At the end of every game three steel fingers swing open and have to be stopped. Your part is what they hit.

It lies on the flat top of the hub; use that face and the hub's axis as datum. The fingers are 3.04 mm thick and move in three upright planes through the axis, 120° apart. When they are fully open, their upper edges cross the datum face 17.8 mm from the axis, and that is where they must be held. They strike from below, so the blow lifts your part away from the hub.

To locate it, the hub has three pips, 2.2 mm across and 1.4 mm high, each 11 mm out along a finger's plane and 3.5 mm to the same side. A 7.95 mm spigot passes through the centre, and a 9.96 mm shoulder clamps from above. A rubbery washer, 15 mm across, will be stuck on top. Bright finish, 6,000 a year.

The fingers strike with narrow edges at each opening, and soft sheet would soon dent and let them open wider. So the plate is spring steel strip, 1.52 mm thick, cut soft and then hardened. One compound die cuts outline and holes together, which keeps the stopping edges true to the pips; strip that is already hard would soon break the punches of the 2.4 mm holes. The blanks are hardened, then tempered clamped flat. After chroming it is baked, because plating can make hardened steel brittle.

Three short sides lie across the finger planes at 17.8 mm from the axis, where the open fingers meet them. Each is about 9.5 mm long before its corners are rounded, three times a finger's thickness. The blow lifts them, and the strip carries it about 13 mm inward to the edge of the clamping shoulder. Between them the long sides come in to 13 mm.

The centre hole is 8.1 mm and the three pip holes 2.4 mm. The pips are lower than the plate is thick, so they stay below its top.

CAD program (build123d, mm):

```python
"""Stop plate."""

import math
from build123d import *

FINGER_ANGLES = (90, 210, 330)
SHEET = 1.52  # the plate's thickness
LINK_LENGTH = 60
LINK_LEAN = 14.5
ARM_LENGTH = 39  # hub pivot to knee pivot
LUG_R, LUG_Z = 30, 37.5  # upper pivot of the link that holds a finger's knee; heights (_Z) count from 33 mm above the hub's top, but the plate is drawn with its underside on z = 0
ROOT_R = 12  # hub pivot
KNEE_R = LUG_R + LINK_LENGTH * math.sin(math.radians(LINK_LEAN))
KNEE_Z = LUG_Z - LINK_LENGTH * math.cos(math.radians(LINK_LEAN))
ROOT_Z = KNEE_Z - math.sqrt(ARM_LENGTH**2 - (KNEE_R - ROOT_R) ** 2)
FLAT_W = 9.2
ARM_HEADING = 26.5
ARM_ARCS = ((148, 14), (8.5, -79), (300, -1.2))
HUB_Z, HUB_H = -47, 14
HUB_TOP_Z = HUB_Z + HUB_H
PIP_AT = (11, 3.5)
PIP_HOLE = 2.4
PLATE_SIDE_R, PLATE_CORNER, PLATE_HOLE = 13, 1, 8.1
ARM_CENTRE = Vector(ROOT_R, ROOT_Z) + Vector(0, ARM_ARCS[0][0]).rotate(Axis.Z, ARM_HEADING)
PLATE_STOP_R = ARM_CENTRE.X + math.sqrt((ARM_ARCS[0][0] - FLAT_W / 2) ** 2 - (ARM_CENTRE.Y - HUB_TOP_Z) ** 2)
PIPS = [Vector(PIP_AT).rotate(Axis.Z, a - FINGER_ANGLES[0]) for a in FINGER_ANGLES]


def stop_plate_corners():
    """Six corners; a short side lies across +x."""
    half = (PLATE_SIDE_R - PLATE_STOP_R / 2) / math.sin(math.radians(60))
    return [Vector(PLATE_STOP_R, y).rotate(Axis.Z, a - FINGER_ANGLES[0]) for a in FINGER_ANGLES for y in (-half, half)]


with BuildPart() as plate:
    with BuildSketch() as outline:
        Polygon(*stop_plate_corners(), align=None)
        fillet(outline.vertices(), PLATE_CORNER)
        Circle(PLATE_HOLE / 2, mode=Mode.SUBTRACT)
        with Locations(*PIPS):
            Circle(PIP_HOLE / 2, mode=Mode.SUBTRACT)
    extrude(amount=SHEET)

result = plate.part
```
